Design the middle of a two-pole surge protector's housing, which keeps the poles apart at 500 V. An outer shell closes it on each side, at z ±8.9.

x runs forward from a 35 mm rail's lips (1 thick), y up from its middle, in mm. Each pole has a rail catch, 2.5 thick, sliding 2.5 behind the lower lip; a screwdriver reaches it from below. M5 terminals sit at y 34 in both poles and at y -34 in the -z pole only. Cartridges, 44.8 high, plug in from the front down to x 20. Their ribs, 2 wide above and 3.6 below, reach y ±23.75 and must key them. Brass sockets 7 wide take their blades at y ±18.5. An earth strip crosses between the poles within x 7.6 to 18.5, y -26.2 to -16.1, with a flange at y -25.8 out to x 23.5.

80 °C; 20,000 a year.

Two inner half shells back to back would do, but they'd be two mouldings with a seam between plus and minus. I join them into one frame, 17.8 mm wide, with a single 2.6 mm web in the middle.

Each side of the web carries the ribs for its sockets, terminals and catch. The front is cut back to x 19.9 between the terminals, which leaves the bay for the cartridges. Half of each guide slot lies in the frame: the full slots are 2.3 mm wide above and 3.9 below, so a cartridge turned over won't enter.

The earth strip is the one current path that must cross, so the web has a rectangular window, cut to within 0.3 mm of the strip's overall limits. The folded strip doesn't fill it: about 10 by 6 mm stays open below the fold, and the flange's slot runs on to x 26.7, 3.2 mm past the flange. The lower rear corner is bevelled for the screwdriver. The top front edge runs plain across the web: a V notch there, 1.4 mm deep, would be an undercut in a mould that opens along z, and would cost a slide from above though nothing fits into it.

Glass-filled, flame-retardant nylon keeps its shape at 80 °C. Three rivets clamp frame and shells.

The model, in build123d:

```python
"""Surge frame."""

from math import copysign, radians, tan
from build123d import *

DRAFT = 0.5
SHUT_OFF = 3
MODULE, SKIN, SHOULDER, NOSE = 17.8, 1.3, 44, 22.5
HALF = MODULE / 2
INSIDE = HALF - SKIN
FOOT = [(0, 20.2), (-3.7, 20.2), (-3.7, 16.5), (-2.2, 15.7), (-1.2, 15.7), (-1.2, 17.6), (0, 17.6),
        (0, -17.7), (-5.3, -17.7), (-5.3, -36), (0, -36)]
CATCH_TOP = -21
CATCH_LUG = -23.5
CATCH_SEAT = -33
CATCH_TRAVEL = 2.5
DRIVER_HOLE = 7
RIVET_D = 2
RIVET_SINK = 1.4
FOOT_RIVETS = [(10, 33), (11.5, -33)]
THIN_T = 0.8
SURGE_H = 90
SURGE_SCREW = 34
BAY_FLOOR = 20
BLADE_Y = 18.5
GUIDES, GUIDE_Y = {1: 2, -1: 3.6}, 23.9  # a cartridge's upper and lower rib differ, so that it goes in one way only
CUT = Mode.SUBTRACT


def pad(x0, y0, x1, y1, z0, z1, mode=Mode.ADD, r=0, draft=DRAFT, plane=Plane.XY):
    """A rectangular rib or pocket that narrows from z0 to z1."""
    with BuildSketch(plane.offset(z0)) as outline:
        with Locations(((x0 + x1) / 2, (y0 + y1) / 2)):
            Rectangle(abs(x1 - x0), abs(y1 - y0))
        if r:
            fillet(outline.vertices(), r)
    return extrude(outline.sketch, z1 - z0, taper=draft, mode=mode)


def drafted(sketch, height, mode=Mode.ADD, angle=DRAFT):
    """An extrusion whose sides are then drafted, so that its inside corners stay sharp."""
    parting, body = Plane(sketch.face()), extrude(sketch, height, mode=Mode.PRIVATE).solid()
    if angle:
        body = body.draft(body.faces().filter_by(parting, reverse=True), parting, copysign(angle, height))
    add(body, mode=mode)


def post(places, d, z0, z1, mode=Mode.ADD, draft=DRAFT, plane=Plane.XY):
    """Round bosses or cored holes that narrow from z0 to z1."""
    with BuildSketch(plane.offset(z0)) as outline:
        with Locations(*places):
            Circle(d / 2)
    return extrude(outline.sketch, z1 - z0, taper=draft, mode=mode)


def bore(places, d, z0, z1, plane=Plane.XY):
    post(places, d, z0, z1, CUT, 0, plane)


def modular(height, front, nose=NOSE):
    lower = [(0, -height / 2), (SHOULDER, -height / 2), (SHOULDER, -nose), (front, -nose)]
    return lower + [(x, -y) for x, y in lower[::-1]]


def both_ends(boxes):
    return boxes + [(x0, -y0, x1, -y1, z) for x0, y0, x1, y1, z in boxes]


def terminal_ribs(screw, height):
    """They guide the cage, and keep the screw's head out of a finger's reach."""
    inner, outer, end = screw - 5, screw + 5, height / 2 - 0.5
    return both_ends([(17, inner - SKIN, 43, inner, 0), (17, inner - 1, 18.3, end, 0), (29.4, outer, 30.7, end, 0),
                      (18, screw - 0.6, 43, screw + 0.6, 5.4), (40.4, screw - 1, 43, screw + 1, 3.7)])


def mouths(height):
    return both_ends([(18.6, height / 2 - 2, 29, height / 2 + 2, 4.8)])


CATCH_RIBS = [(1, CATCH_TOP, 6.6, CATCH_TOP + 1.5, 0), (1, CATCH_SEAT - SKIN, 6.6, CATCH_SEAT, 0), (5.3, CATCH_SEAT - 1, 6.6, CATCH_TOP + 1, 0)]
CATCH_SLOTS = [(-3.9, -38, -1.3, -16, INSIDE), (-2, CATCH_LUG - CATCH_TRAVEL, 4.5, CATCH_TOP, INSIDE)]
SURGE = dict(
    outline=[(0, -39), (6, -SURGE_H / 2), *modular(SURGE_H, BAY_FLOOR - 0.1, NOSE + 0.1)[1:]],  # the cut corner lets a screwdriver reach the catch
    screws=(SURGE_SCREW, -SURGE_SCREW), rivets=FOOT_RIVETS + [(10, 0)],
    ribs=terminal_ribs(SURGE_SCREW, SURGE_H) + both_ends([(6.2, 14, 7.5, 22, 0), (19, 23, 43, GUIDE_Y + 1.2, 0)]),
    openings=CATCH_SLOTS + mouths(SURGE_H) + both_ends([(25.6, 27, 26.6, 30, 3.6), (18, BLADE_Y - 0.7, 22, BLADE_Y + 0.7, 3.8)])
    + [(BAY_FLOOR - 0.3, side * 22, SHOULDER + 2, side * GUIDE_Y, w / 2 + 0.15) for side, w in GUIDES.items()])
SURGE_PLUS = dict(SURGE, screws=(SURGE_SCREW,), openings=[o for o in SURGE["openings"] if o != mouths(SURGE_H)[1]])


def opening(x0, y0, x1, y1, depth):
    """A notch of that size at its floor, which widens toward the parting face."""
    lean, (low, high) = depth * tan(radians(SHUT_OFF)), sorted((y0, y1))
    return pad(x0 - lean, low - lean, x1 + lean, high + lean, 0, depth, Mode.PRIVATE, draft=SHUT_OFF)


def half_shell(outline, screws, rivets, ribs, openings, outer=True):
    """The left half of a module, open at z = 0. An inner half lies back to back with another."""
    with BuildPart() as shell:
        with BuildSketch() as side:
            Polygon(*outline, *FOOT, align=None)
        drafted(side.sketch, HALF)
        if outer:
            chamfer(shell.edges().group_by(Axis.Z)[-1], 0.25)
        else:
            mirror(about=Plane.XY.offset(HALF / 2), mode=Mode.REPLACE)
        with BuildSketch() as hollow:
            Polygon(*outline, align=None)
            offset(amount=-SKIN, kind=Kind.INTERSECTION)
        drafted(hollow.sketch, INSIDE, CUT)
        add([pad(*corners, INSIDE, top, Mode.PRIVATE) for *corners, top in CATCH_RIBS + ribs])
        add([opening(*sizes) for sizes in openings], mode=CUT)
        bore([(y, 0) for y in screws], DRIVER_HOLE, SHOULDER - 2, SHOULDER, Plane.YZ)
        post(rivets, 6, INSIDE, 0)
        post(rivets, RIVET_D + 0.3, 0, HALF, CUT)
        if outer:
            bore(rivets, 4, HALF - RIVET_SINK, HALF)
    return shell.part


def other_hand(shell):
    return mirror(shell, Plane.XY, mode=Mode.PRIVATE)


BRIDGE_WINDOW = (7.5, -26.4, 26.7, -15.8)  # the earth bridge passes through the frame's web


def screw_recess(lean=SHUT_OFF):
    with BuildSketch(Plane.YZ.offset(SHOULDER - 0.3).rotated((0, -lean, 0))) as oval:
        with Locations((SURGE_SCREW, 0)):
            SlotOverall(14, 9)
    return extrude(oval.sketch, 1, mode=CUT)


def surge_half(sizes, outer):
    with BuildPart() as shell:
        add(half_shell(**sizes, outer=outer))
        screw_recess(SHUT_OFF if outer else 0)
    return shell.part


x0, y0, x1, y1 = BRIDGE_WINDOW
with BuildPart() as frame:
    with Locations((0, 0, -HALF)):
        add(surge_half(SURGE, False))
    with Locations((0, 0, HALF)):
        add(other_hand(surge_half(SURGE_PLUS, False)))
    pad(x0, y0, BAY_FLOOR - SKIN - 0.1, y1, -SKIN, SKIN, CUT, draft=0)
    pad(x0, y0, x1, y0 + THIN_T + 0.4, -SKIN, SKIN, CUT, draft=0)

result = frame.part
```
